A patient table's lift runs in four roller carriages that this upright piece holds above a steel base plate. Measured from the base's top and the mid-plane, the carriages sit 120 mm to each side at heights of 330 and 451 mm, each 60 mm wide and 110 mm long with M8 threads on a 40 mm square; with a 250 kg patient far out, the upper pair presses on it and the lower pair pulls away with up to 19 kN each. Two 12 mm steel ribs on the carriages' side, centred 158 mm off the mid-plane, brace it from the base up to 506 mm, while on the other side a casing leaves 26 mm from the carriages' mounting plane at the edges and 30 mm at the screws; 300 a year.

All four carriages need one true plane, joined stiffly to the base. I use a single S235 plate, 25 mm thick, 328 mm wide and 506 mm high, laser-cut and welded to base and ribs.

The carriages' couple is 2 x 19 kN x 0.121 m = 4.6 kN m. On the plate alone that would mean about 135 MPa at the base and too much lean. The plate is therefore wide enough to reach both ribs, which carry most of it.

Welding warps plate, so the two 62 mm wide carriage seats are milled 1 mm deep afterwards, in one set-up. Four 6.6 mm holes hold the welded column on the mill.

Beside the seats a fillet weld has no room: each rib's inner face is 1 mm from a seat and 2 mm from the carriages, and its outer face is flush with the plate's edge. The plate's two upright edges on the ribs' side therefore have an 8 mm bevel at 45 degrees. It leaves a groove under each rib's outer face, and beside the seats the rib is welded there, from outside only. Over a carriage's 110 mm, 19 kN then puts about 22 MPa on that weld.

Each carriage takes four M8 screws from the far side; a pull of 19 kN puts 4.8 kN on each. An M8 head is 8 mm high and would hit the casing, so the heads are sunk in counterbores.

The part in CadQuery (millimetres):

```python
"""Column. z counts from the floor, 98 mm below the base's top; x from the table's swivel axis, with the carriages' mounting plane at x = -180; y from the mid-plane."""

import cadquery as cq


def both(half, middle=0):
    return middle - half, middle + half


# M8 screws: ISO 273, ISO 4762
CLEARANCE = 9
COUNTERBORE = 15
GRIP = 16

# Guide blocks
BLOCK_WIDTH = 60
HOLES_ALONG = 40
HOLES_ACROSS = 40

TOOLING_HOLE = 6.6  # for the screws that hold the welded column on the mill
BASE_Z = 78
BASE_T = 20
SKIM = 1  # every seat of a bearing or guide is milled so deep, after any welding
BASE_TOP = BASE_Z + BASE_T
GUIDE_PLATE_T = 25
COLUMN_X = -204
COLUMN_HALF = 164
COLUMN_TOP = 604
RIB_BEVEL = 8  # the groove for each rib's weld, from outside: beside the seats a fillet has no room
COLUMN_BACK = COLUMN_X + GUIDE_PLATE_T
RAM_FOOT = 198
RAM_RAIL_LENGTH = 560
RAM_RAIL_Y = 120
RAM_BLOCKS = [(y, RAM_FOOT + RAM_RAIL_LENGTH / 2 + along) for y in both(RAM_RAIL_Y) for along in (-50, 71)]  # 19 kN on each under the rated patient, floated right out
SEAT_FOOT = 360
SEAT_TOP = COLUMN_TOP + 12
SEAT_R = 10.5
GUIDE_TOOLING = [(y, z) for y in both(50) for z in (300, 560)]
RAM_BLOCK_SCREWS = [(y, z) for v, w in RAM_BLOCKS for y in both(HOLES_ACROSS / 2, v) for z in both(HOLES_ALONG / 2, w)]

column = (
    cq.Workplane("XY", origin=(COLUMN_X, 0, BASE_TOP))
    .box(GUIDE_PLATE_T, 2 * COLUMN_HALF, COLUMN_TOP - BASE_TOP, centered=(False, True, False))
    .faces(">X")
    .edges("|Z")
    .chamfer(RIB_BEVEL)
)

# Milled seats for the guide blocks, open at the top
column_seats = (
    cq.Workplane("YZ", origin=(COLUMN_BACK, 0, 0))
    .pushPoints([(y, (SEAT_FOOT + SEAT_TOP) / 2) for y in both(RAM_RAIL_Y)])
    .rect(BLOCK_WIDTH + 2, SEAT_TOP - SEAT_FOOT)
    .extrude(-SKIM)
    .edges("|X")
    .fillet(SEAT_R)
)
column = column.cut(column_seats)

# Tooling holes and counterbored screw holes, from the front
front = cq.Plane(origin=(COLUMN_X, 0, 0), xDir=(0, -1, 0), normal=(-1, 0, 0))
column = (
    column.copyWorkplane(cq.Workplane(front))
    .pushPoints(GUIDE_TOOLING)
    .hole(TOOLING_HOLE)
    .copyWorkplane(cq.Workplane(front))
    .pushPoints(RAM_BLOCK_SCREWS)
    .cboreHole(CLEARANCE, COUNTERBORE, GUIDE_PLATE_T - SKIM - GRIP)
)

result = column
```
